Job: close the airway of a cabinet fan to radio noise while letting 450 m³/h through. It also keeps fingers from the impeller when the filter is out.

It lies flat between a plastic tray and an aluminium fan flange 284 mm square, its corners clipped by 3 mm. From the fan's axis, in mm:
- Airway: 260 across.
- Fan screws: M4 at (±105, ±105), clamping metal on metal through this part.
- Tapping screws, 2.9: at (±42, ±42), into the tray's ribs.
- Contact strips: spot welded round the edge, on feet that lie from 133.8 outward. Welding pins, through holes of 2.5, locate them at (±60, ±137.5) and (±137.5, ±60).

No air opening may exceed 8 mm in any direction, and at least 60% of the field should be open. Damp room air passes through it. Quantity: 10,000 a year.

The part has to conduct at its clamped and welded faces for years in damp air, so it is bare stainless 304, which needs no coating. A flat sheet 0.5 mm thick, 283 mm square, stays just inside the sides of the fan flange. Its corners stand 1.4 mm past the flange's clipped ones, but still inside the contact strips.

Square holes of 5 mm at 6 mm pitch leave 25/36 = 69% open. Round holes of 5 mm at the same square pitch would leave 55%, below the limit. The 1 mm webs are twice the sheet thickness, which a punch can leave standing.

The 1,312 holes lie in groups of four, so a turret press can make them with cluster tools and no dedicated blanking die is needed. Four groups are left out to give the tapping screws solid metal round their 3.4 mm holes. The fan screws get 4.5 mm holes, and eight holes of 2.5 mm take the welding pins.

CAD program (CadQuery, mm):

```python
"""Screen."""

from math import hypot
import cadquery as cq

rib_pitch = 42
screen, screen_t, clear_tapping, jig_d, jig_pitch, jig_y = 283, 0.5, 3.4, 2.5, 120, 137.5  # jig: holes for the welding pins
mesh, mesh_pitch, tile, field_r = 5, 6, 2, 126  # square holes in tiles of 2 x 2
screen_fix = 2 * rib_pitch  # four screws hold it to the lattice, so that it can't buzz
fix_pitch = 210
clear_m4 = 4.5


def corners(pitch):
    return [(sx * pitch / 2, sy * pitch / 2) for sx in (-1, 1) for sy in (-1, 1)]


def screen_tiles():
    """They fill the airway, except under the screws."""
    pitch = tile * mesh_pitch
    steps = range(-field_r, field_r + 1, pitch)
    return [(x, y) for y in steps for x in steps if hypot(x, y) < field_r and (x, y) not in corners(screen_fix)]


def screen_holes():
    """Places of the round holes, by diameter."""
    jig = [(u * jig_pitch / 2, v * jig_y) for u in (-1, 1) for v in (-1, 1)]
    return {clear_m4: corners(fix_pitch), clear_tapping: corners(screen_fix), jig_d: jig + [(y, x) for x, y in jig]}


offsets = [(i - (tile - 1) / 2) * mesh_pitch for i in range(tile)]
squares = [(x + dx, y + dy) for x, y in screen_tiles() for dx in offsets for dy in offsets]

profile = cq.Workplane("XY").rect(screen, screen)
for d, places in screen_holes().items():
    profile = profile.pushPoints(places).circle(d / 2)

result = profile.pushPoints(squares).rect(mesh, mesh).extrude(screen_t, clean=False)
```
